- Bearing for the sideways swing of a concrete spraying nozzle; one sits at each end of a steel sleeve.
- Datum: the sleeve's end face. Sleeve: 76.6 long, 48 bore, 70 outside.
- A fixed post of 39.92 diameter runs through it, between two shoulders 83 apart, each at least 76 across.
- Grease enters the middle of the sleeve through a 10 mm hole.
- Motion: 4.8° each way, 90 times a minute.
- Load on one bush: up to 13 kN across, and 8 kN endways onto a shoulder.
- Cement dust and wash water.
- 120 a year.

Short, slow swings under load never build an oil film, so this wants a bearing metal that tolerates thin grease. Phosphor bronze does, and it is turned complete from bar.

The load comes both across and endways, so the bush has a flange. The flange is 60 across and 3 thick and takes the 8 kN at about 6 MPa. Two flanges fill 6 of the 6.4 mm between sleeve and shoulders, which leaves 0.4 mm of play.

The bore is 40 and the shank 48, a 4 mm wall. Across the bore, 13 kN on 40 x 31 mm is 10.5 MPa.

The shank is 30 long. Two of them leave 16.6 mm free in the middle of the sleeve, so the grease hole stays open and the room between the bushes works as a store that feeds both.

The shank is 0.05 mm oversize for a press fit, with a 1 mm lead at its end to start it straight.

The model, in CadQuery:

```python
"""Yaw bush."""

import cadquery as cq

SMALL_PIN = 40

YAW_END = 3.2
YAW_SEAT = 48
d = SMALL_PIN
outside = YAW_SEAT
length = 30
flange_d = 60
flange_t = YAW_END - 0.2

tight = outside + 0.05

result = (
    cq.Workplane("XZ")
    .polyline([
        (d / 2 + 1, flange_t),
        (flange_d / 2, flange_t),
        (flange_d / 2, 0),
        (tight / 2, 0),
        (tight / 2, 1 - length),
        ((outside - 1) / 2, -length),
        (d / 2 + 1, -length),
        (d / 2, 1 - length),
        (d / 2, flange_t - 1),
    ])
    .close()
    .revolve(360, (0, 0, 0), (0, 1, 0))
)
```
